This small part keeps the chain sprocket on the shaft of a gear motor that drives a pipe mill.

The sprocket is pushed against a shoulder on the 40 mm shaft. Take its outer end face as zero. From there the shaft sticks out another 27 mm, and its end has an M16 thread 35 mm deep. An M16 × 35 hexagon bolt is to pull the sprocket tight. The sprocket's hub is 62 mm in diameter; its 40 mm bore has a 1 mm chamfer at the mouth and a 12 mm keyway.

A key carries the torque, so this part only holds the sprocket endways. It turns with the shaft at 85 rpm, beside the bed in a dry workshop, and comes off whenever the sprocket is changed. Quantity: 20 a year.

The shaft stands 27 mm proud of the sprocket, so a flat washer under the bolt would tighten on the shaft's end and leave the sprocket loose. The part has to be a cup that reaches over the shaft.

Its bore is 40.1 mm wide and 28 mm deep. That leaves 1 mm between the cup's floor and the shaft's end, so the whole bolt force goes into the sprocket. The slight play lets the cup slip on by hand while the shaft still centres it.

The outside is 48 mm. After the chamfers, a ring about 2 mm wide bears on the hub, some 250 mm². Each 10 kN of bolt force presses it with 40 MPa. Mild steel S235 yields at 235 MPa, so an 8.8 bolt at its full torque, with some 80 kN, would crush the ring at 320 MPa. The bolt is therefore tightened to 80 N m only: 80 / (0.2 × 0.016) gives 25 kN and 100 MPa, which the ring takes easily and which is ample to hold the sprocket endways.

The floor is 11 mm thick, with a 17.5 mm hole for the bolt. A 35 mm bolt then has 23 mm of thread in the shaft, well over its own diameter. All surfaces are round about one axis, so the cap is turned from bar. It is blackened against rust.

The model, in FreeCAD:

```python
"""Drive cap."""

import FreeCAD as App
import Part
from FreeCAD import Vector

SPROCKET_X = 442
SPROCKET_W = 70
DRIVE_SHAFT_D = 40
DRIVE_END_X = 540
DRIVE_CAP_T = 11
CLEAR = {3: 3.4, 4: 4.5, 5: 5.5, 6: 6.6, 8: 9, 10: 11, 12: 13.5, 16: 17.5}


def lead_in(start, way, d, size):
    """Chamfers the mouths of bores."""
    return Part.makeCone(d / 2 + size, d / 2 - size, 2 * size, start, way)


length = DRIVE_END_X - SPROCKET_X - SPROCKET_W
cap = Part.makeCylinder(48 / 2, length + DRIVE_CAP_T)
cap = cap.makeChamfer(1, [e for e in cap.Edges if isinstance(e.Curve, Part.Circle)])
cap = cap.cut(Part.makeCylinder(CLEAR[16] / 2, length + DRIVE_CAP_T))
cap = cap.cut(Part.makeCylinder((DRIVE_SHAFT_D + 0.1) / 2, length))
cap = cap.cut(lead_in(Vector(0, 0, 0), Vector(0, 0, 1), DRIVE_SHAFT_D + 0.1, 0.5))

result = cap.removeSplitter()
Part.show(result)
```
